A cutting table stands on two welded steel trestles. This part joins the two legs of a trestle and carries the deck's weight between them.

- Legs: square steel tubes, 120 wide with 8 mm corner radii. Their inner faces are 943 mm either side of the trestle's middle.
- A steel plate, 112 wide and 8 thick, is welded along the top of the part.
- Four M8 screws come down through that plate on its centreline, 306 and 606 mm either side of the middle. Their tips stand 2 mm below its underside.
- Load: 1500 N, shared equally by the four screw places.
- Sag in the middle: 0.5 mm at most, since the deck above must stay flat.
- Indoor use, painted after welding.
- 240 a year.

Stiffness decides the section, not strength. A 100 x 100 x 3 square tube with 6 mm corners has I = 1.77 x 10⁶ mm⁴. With 375 N at each of the four places over a span of 1886 mm it sags 0.39 mm by itself, and the stress is only 10 MPa. An 80 x 80 x 3 tube would sag 0.78 by itself. With the plate welded on it would sag 0.39 and meet the limit too, but only through the plate's welds; the 100 tube meets it without their help.

The 100 mm width also suits the welds. It leaves a 6 mm ledge under each edge of the 112 plate, and it lies within the flat of the legs between their corner radii.

S235 tube welds readily to the legs and needs only a square saw cut at each end, 1886 apart. Four 12 mm holes, drilled in a jig through the upper wall only, let the tips of the M8 screws stand free. Without them the tips would meet the tube before the screws were tight.

CAD program (OpenSCAD, mm):

```openscad
// Cross member.

$fn = 96;

DECK_X = 912;
LEG = 120;
LEG_X = 1003;
CROSS_H = 100;
CROSS_WALL = 3;
CROSS_R = 6;
CROSS_RELIEF = 12;
RIB_PITCH = 150;
BEARER_X = [for (s = [-1, 1], t = [-1, 1]) s * DECK_X / 2 + t * RIB_PITCH];

module oblong(width, height, radius) {
    offset(r = radius)
        square([width - 2 * radius, height - 2 * radius], center = true);
}

module box_tube(width, height, wall, radius, length) {
    rotate([90, 0, 90])
        linear_extrude(length, center = true)
            difference() {
                oblong(width, height, radius);
                oblong(width - 2 * wall, height - 2 * wall, radius - wall);
            }
}

difference() {
    box_tube(CROSS_H, CROSS_H, CROSS_WALL, CROSS_R, 2 * LEG_X - LEG);
    // the tips of the M8 screws stand free in them
    for (x = BEARER_X)
        translate([x, 0, 0])
            cylinder(d = CROSS_RELIEF, h = CROSS_H);
}
```
